- Stands between a wall grille and a fan, lets air through and sends slush back out. A tyre throws slush at the grille from 30 mm away.
- Datum: fan axis and the wall's inner face.
- Grille slots reach 41.5 mm from the axis. Two drain slots, 24 × 6 mm, lie in the wall 98.5 mm below the axis and 35 mm to each side.
- Four spacers on an 82.5 mm square end 26.5 mm from the wall. The 92 mm fan, 25 mm thick, is screwed to them through this part with M4.
- A separate baffle hangs at mid-depth, down to 75 mm below the axis.
- Sealing tape: 9 mm wide, 4 mm thick when squeezed.
- Room: 60 mm from the wall, fan included; 65 mm behind the axis, 73 mm above it.
- 400 a year.

Water must always find a lower way out than the fan. The box's floor therefore lies 98.5 mm below the axis, level with the middle of the drain slots. The fan's opening is an 84 mm circle cut off flat 24 mm below the axis. If the drains freeze, water rises to the lowest grille slot, 41.5 mm down, and runs out there with 17.5 mm still to go to that sill. The fan stays dry but moves no air, because that water stands 33.5 mm above the baffle's lower edge and shuts the way under it. Frozen drains must therefore be cleared before plowing goes on.

I fold the box from one blank of 1.5 mm 5052. It bends without cracking, welds well and, once anodised, stands salt. The flanges are folded first, then the sides. The four corners are welded tight and dressed flat, because the tape has to seal across them.

Outside, the walls measure 102 × 151 mm and the box ends 28 mm from the wall. With the fan that makes 53 of the 60 mm. The flange is as wide as the tape and starts at the drains' lower edge, so it leaves them open.

The part in build123d (millimetres):

```python
"""Splash box. A flanged tray; z leaves the tub's wall. Its four corners are welded tight and dressed flat under the gasket; they are drawn open"""

from build123d import *

CLEAR = {3: 3.2, 4: 4.5, 5: 5.5, 6: 6.6, 8: 9, 10: 11}
GASKET_W, GASKET_T = 9, 4         # 6 mm foam tape, as squeezed
FAN_HOLES = 82.5
FILTER_T = 1.5
SPLASH_T, SPLASH_W, SPLASH_DOWN, SPLASH_GAP = 1.5, 102, 100, 0.3      # outside; its floor lies that far below the fan's axis
FAN_SPACER_L = 25
SPLASH_DEPTH = FILTER_T + FAN_SPACER_L
THROAT_D = 84
SILL_DOWN = 24
Y = Vector(0, 1, 0)
SIDES = (1, -1)


def corners(a, b, at=(0, 0)):
    """The four corners of an a by b hole pattern."""
    return [(at[0] + i * a / 2, at[1] + j * b / 2) for i in SIDES for j in SIDES]


def bent(points, t, r=None):
    """Section of folded sheet along its middle line; the inside radius is one thickness."""
    with BuildSketch() as section:
        with BuildLine():
            FilletPolyline(*points, radius=(r or t) + t / 2)
        trace(line_width=t)
    return section.sketch


def splash_outline(out=0):
    """The outside of a splash box's walls, grown by out; x points up from the fan's axis."""
    with BuildSketch() as outline:
        with Locations((-SPLASH_DOWN - out, 0)):
            Rectangle(SPLASH_DOWN + SPLASH_W / 2 + 2 * out, SPLASH_W + 2 * out, align=(Align.MIN, Align.CENTER))
    return outline.sketch


def splash_flange():
    with BuildSketch() as frame:
        add(splash_outline(SPLASH_T + GASKET_W))
        fillet(frame.vertices(), 3)
        add(splash_outline(SPLASH_T), mode=Mode.SUBTRACT)
    return frame.sketch


def splash_folds(across, along):
    """The back of a splash box with two facing walls and their flanges, relieved at both ends; across and along are the box's outside on x and y."""
    t, foot, back = SPLASH_T, GASKET_T + SPLASH_T / 2, SPLASH_DEPTH + SPLASH_T / 2
    low, high, short, relief = across[0] + t / 2, across[1] - t / 2, t + SPLASH_GAP, 2.5 * t
    line = [(low - GASKET_W, foot), (low, foot), (low, back), (high, back), (high, foot), (high + GASKET_W, foot)]
    with BuildPart() as folds:
        extrude(Plane.XZ.offset(-along[0] - short) * bent(line, t), amount=along[1] - along[0] - 2 * short, dir=Y)
        with Locations(*[(0, y, SPLASH_DEPTH + t) for y in along]):
            Box(3 * SPLASH_DOWN, 2 * relief, 2 * relief, mode=Mode.SUBTRACT)
    return folds.part


half, seam = SPLASH_W / 2, SPLASH_T - SPLASH_GAP / 2
with BuildPart() as box:
    add(splash_folds((-SPLASH_DOWN, half), (-half, half)))
    add(splash_folds((-half, half), (-half, SPLASH_DOWN)), rotation=(0, 0, 90))
    with BuildSketch(Plane.XY.offset(GASKET_T)):
        add(splash_flange())
        with Locations((half + seam, 0), (-SPLASH_DOWN - seam, 0)):
            Rectangle(SPLASH_GAP, 2 * SPLASH_W, mode=Mode.SUBTRACT)
    extrude(amount=SPLASH_T)
    with BuildSketch(Plane.XY.offset(SPLASH_DEPTH)):
        Circle(THROAT_D / 2)
        with Locations((-SILL_DOWN, 0)):
            Rectangle(THROAT_D, THROAT_D, align=(Align.MAX, Align.CENTER), mode=Mode.SUBTRACT)
        with Locations(*corners(FAN_HOLES, FAN_HOLES)):
            Circle(CLEAR[4] / 2)
    extrude(amount=SPLASH_T, mode=Mode.SUBTRACT)

result = box.part
```
